Four of these sweep dirt along the pool floor toward a cleaner's suction mouth. The body's flat underside runs 16 mm above the pool floor, and the blade is screwed against it.

Two screws, 60 mm apart, hold it. Each goes through a spigot on the body, 5.6 mm across and 2 mm high, and has a 9 mm washer that seats on the spigot's end. The blade must not lift the wheels off the floor, and has to give way over a grate or a fold in the liner. It works in chlorinated water from 5 to 35 °C. Make it for 120,000 a year.

It has to yield to whatever it meets, so the whole blade is soft: TPE, injection moulded in a plain two-part tool.

The foot is a strip of 90 × 13 mm, 2.5 mm thick. The spigots are 2 mm high, so the washers squeeze it by a fifth and then stop on hard plastic. That keeps the screws tight although the material creeps. The holes are 5.8 mm, an easy fit over the spigots.

The lip hangs along one side of the foot, clear of the screw heads. It ends 14 mm below the body, so 2 mm remain above the floor and the wheels keep their load. It tapers from about 2.1 mm at its root to 1.3 mm at the edge; it bends most easily near the tip and leaves the mould freely.

The model, in CadQuery:

```python
"""Blade."""

import math
import cadquery as cq

WALL = 2.5
FLOOR_Z = 16
SPIGOT = 5.6
BLADE_L = 90
BLADE_PITCH = 60


def slope(degrees):
    return math.tan(math.radians(degrees))


def make_blade():
    # soft blade that sweeps debris toward the mouth
    base = (
        cq.Workplane("XY", origin=(0, -1.5, 0))
        .rect(BLADE_L, 13)
        .extrude(-WALL)
        .edges("|Z")
        .fillet(2)
    )
    length, thickness, height = BLADE_L - 4, 2.2, FLOOR_Z - 3
    inset = height * slope(2)
    lip = (
        cq.Workplane("XY", origin=(0, -6.4, -1))
        .rect(length, thickness)
        .workplane(offset=-height)
        .rect(length - 2 * inset, thickness - 2 * inset)
        .loft(ruled=True)
    )
    return (
        base.union(lip)
        .faces(">Z")
        .workplane(origin=(0, 0, 0))
        .rarray(BLADE_PITCH, 1, 2, 1)
        .hole(SPIGOT + 0.2)
    )


result = make_blade()
```
